Under the lift arm of a microplate handler, a housing holds the two ball bearings (12 x 24 x 6 mm) of a vertical swivel shaft, whose shoulder and lock nut grip them over 20 mm. The arm's underside, the datum, has a 24 mm recess 2.2 mm deep on the swivel axis, into which the upper bearing reaches 2 mm, and three M3 threads on a 38 mm circle; one of the screws also holds a cable clip. At the lowest position the housing sinks through an opening that leaves 29 mm around the axis; the loaded shovel tips the shaft with 0.86 N m, or 157 N x 171 mm = 27 N m if the lift jams, the bearings must run without play, and 100 are built a year for room air.

Everything here is round about one axis, so the cup is turned from aluminium 6061-T6, 46 mm across and 18 mm high, and anodised.

A bearing is pressed in from each end, into seats of 23.99 mm, against an 8 mm rib between them. The rib's 21.5 mm bore touches only the outer rings. The lock nut can therefore draw the inner rings towards each other and take out the play.

The upper seat is only 4 mm deep, so that bearing stands 2 mm out and centres the cup in the arm's recess. No separate spigot has to be turned true to the seats.

The bearings' middles are 14 mm apart. The loaded shovel puts 860 / 14 = 61 N on each. A jam puts 27,000 / 14 = 1,930 N on each, which presses the shallow seat with 1,930 / (24 x 4) = 20 MPa; the cup bears that, but the bearings should be checked afterwards. Three 3.4 mm holes take the screws from below.

The part in FreeCAD (millimetres):

```python
"""Bearing cup. A bearing is pressed in from each end, against a rib that touches only its outer ring."""

from math import cos, radians, sin

import FreeCAD as App
import Part
from FreeCAD import Vector

CLEAR = {2: 2.4, 2.5: 2.9, 3: 3.4, 4: 4.5, 5: 5.5, 6: 6.6}
PRESS = 0.01


def polar(r, angle, about=(0, 0)):
    return about[0] + r * cos(radians(angle)), about[1] + r * sin(radians(angle))


SWIVEL_BEARING, CUP_LIP, CUP_RIB, CUP_PILOT = (12, 24, 6), 21.5, 8, 2  # the upper bearing stands out of the cup, and centres it in the arm
BEARING_STACK = 2 * SWIVEL_BEARING[2] + CUP_RIB
CUP = (46, BEARING_STACK - CUP_PILOT)
CUP_SCREWS = [polar(19, 90 + 120 * k) for k in range(3)]


diameter, height = CUP
seat = (SWIVEL_BEARING[1] - PRESS) / 2
upper_depth = SWIVEL_BEARING[2] - CUP_PILOT

cup = Part.makeCylinder(diameter / 2, height, Vector(0, 0, -height))
cup = cup.cut(Part.makeCylinder(CUP_LIP / 2, height + 2, Vector(0, 0, -height - 1)))
cup = cup.cut(Part.makeCylinder(seat, upper_depth + 1, Vector(0, 0, -upper_depth)))
cup = cup.cut(Part.makeCylinder(seat, SWIVEL_BEARING[2] + 1, Vector(0, 0, -height - 1)))
for x, y in CUP_SCREWS:
    cup = cup.cut(Part.makeCylinder(CLEAR[3] / 2, height + 2, Vector(x, y, -height - 1)))

result = cup
Part.show(result)
```
